- Keeps loose wiring off the motion sensor of a small quadcopter's controller, and holds down the controller's four rubber dampers.
- Datum: the centre of the board. Four pillars stand 18.4 mm from it, ahead, behind, left and right. Each takes a 1.5 mm screw from above.
- The dampers round the pillars are 5 mm across and stand 0.4 mm above the pillars' tops until they are pressed down.
- The board is 32 mm square, turned 45 degrees to the line of the pillars, and lies 2.7 mm below the pillars' tops.
- Camera and video wires rise from solder pads 14.7 mm out from the centre, along the board's edges. These must stay open.
- The pilot should be able to see the board.
- 20,000 a year.

A flat part does the whole job, so I laser-cut it from clear acrylic, 1 mm thick. It needs no tool, and the board stays visible.

Four lobes reach out to the pillars, 18.4 mm from the centre, each with a 1.8 mm hole for its screw. The lobes end 20.7 mm out, which leaves about 1.4 mm of acrylic beyond the hole and covers most of the damper's top. As the screws go in, the plate seats on the pillars and presses the dampers down by 0.4.

Between the lobes the sides are drawn in to about 13 mm from the centre. The camera and video pads, 14.7 out, stay open and their wires can rise past the edge. The outline's corners are rounded to 2 mm, since acrylic cracks from sharp inner corners. Four triangular openings surround the centre; their corners are sharp, but lie over 8 mm from the screw holes.

CAD program (build123d, mm):

```python
"""Guard plate."""

import math
from build123d import *

STACK_PITCH = 26
STACK_R = STACK_PITCH / math.sqrt(2)
STACK = [(STACK_R, 0), (0, STACK_R), (-STACK_R, 0), (0, -STACK_R)]
PLATE_T = 1
CLEAR_D = 1.7


def polar(radius, degrees, centre=(0, 0)):
    return centre[0] + radius * math.cos(math.radians(degrees)), centre[1] + radius * math.sin(math.radians(degrees))


def plate_outline():
    """Four lobes, joined by sides that swell once between two hollows."""
    with BuildSketch() as sketch:
        with BuildLine():
            corners = []
            for k in range(4):
                for x, y in ((STACK_R + 2.3, -2.2), (STACK_R + 2.3, 2.2), (13.2, 2.9), (10.9, 7.6), (7.6, 10.9), (2.9, 13.2)):
                    corners.append(polar(math.hypot(x, y), math.degrees(math.atan2(y, x)) + 90 * k))
            FilletPolyline(corners, radius=2, close=True)
        make_face()
    return sketch.sketch


with BuildPart() as plate:
    with BuildSketch():
        add(plate_outline())
        with Locations(*STACK):
            Circle(CLEAR_D / 2 + 0.05, mode=Mode.SUBTRACT)
        with PolarLocations(7, 4):
            RegularPolygon(3.4, 3, rotation=180, mode=Mode.SUBTRACT)
    extrude(amount=PLATE_T)

result = plate.part
```
